- Top of an outer-rotor motor on a spraying drone: it joins the magnet ring, the shaft and the propeller hub.
- Heights are from the top edge of the magnet ring, on the motor's axis.
- Steel ring: 70 mm outside, 66.8 mm bore. The magnets inside it start 5 mm below the edge.
- Fixed winding: 57.6 mm across, its top 1.5 mm below the edge.
- Shaft: 13.04 mm seat, ending at +7 under a 17 mm head.
- Hub: 38 mm across, stands at +7, with four M3 screws at (±5, ±14) reaching 5 mm below its face.
- Load: 88 N of upward thrust and up to 3 N m, at 5,800 rpm.
- Sprayed and rinsed; the winding is coated and needs air.
- 2,400 a year.

Runout matters most at 5,800 rpm, so the ring's spigot and the shaft's bore are turned in one chucking from 6061 bar. The spigot is 66.74 mm across and 4 mm long: it centres the ring, leaves a thin film for adhesive and stops 1 mm above the magnets. At 3 N m the bond sees only 90 N round its edge.

The 13 mm bore is a 0.04 mm press on the shaft. Thrust lifts the bell against the shaft's head, so the press fit doesn't carry it.

The web is 5 mm thick, which gives the M3 screws ten turns of thread and clears the winding by 3.5 mm. Eight 9 mm vents at radius 25.5 open over the winding, outside the hub's edge. The vents and threads are drilled in a jig, and the part is anodised.

The model, in OpenSCAD:

```openscad
// Bell. Z runs up the motor's axis, and the top edge of the magnet ring is at Z = 31.

$fn = 192;
eps = 0.01;

MOTOR_D = 70;
RING_BORE = 66.8;
RING_Z = [5.3, 31];
BELL_UNDER = 33;
BELL_TOP = 38;
BELL_SEAT = 13;
VENTS = 8;
VENT_R = 25.5;
VENT_D = 9;
BELL_LOWER = [
    [RING_BORE / 2 - 0.3, RING_Z[1] - 4],
    [RING_BORE / 2 - 0.03, RING_Z[1] - 3.4],
    [RING_BORE / 2 - 0.03, RING_Z[1]],
    [MOTOR_D / 2 - 0.3, RING_Z[1]],
    [MOTOR_D / 2, RING_Z[1] + 0.3]
];
BELL_UPPER = [
    [MOTOR_D / 2, BELL_TOP - 2],
    [MOTOR_D / 2 - 3, BELL_TOP]
];
BELL_INSIDE = [
    [BELL_SEAT / 2, BELL_TOP],
    [BELL_SEAT / 2, BELL_UNDER + 0.3],
    [BELL_SEAT / 2 + 0.3, BELL_UNDER],
    [31, BELL_UNDER],
    [31, RING_Z[1] - 4]
];
HUB_SCREWS = [for (x = [-5, 5], y = [-14, 14]) [x, y]];


// A hole through the top plate of the bell.
module hole(d) {
    translate([0, 0, BELL_UNDER - eps])
        cylinder(d = d, h = BELL_TOP - BELL_UNDER + 2 * eps);
}


module bell() {
    difference() {
        // Half a section, as [radius, z], revolved about Z.
        rotate_extrude()
            polygon(concat(BELL_LOWER, BELL_UPPER, BELL_INSIDE));

        for (i = [0 : VENTS - 1])
            rotate([0, 0, (i + 0.5) * 360 / VENTS])
                translate([VENT_R, 0, 0])
                    hole(VENT_D);

        for (p = HUB_SCREWS)
            translate(p)
                hole(3);  // tapped M3
    }
}

bell();
```
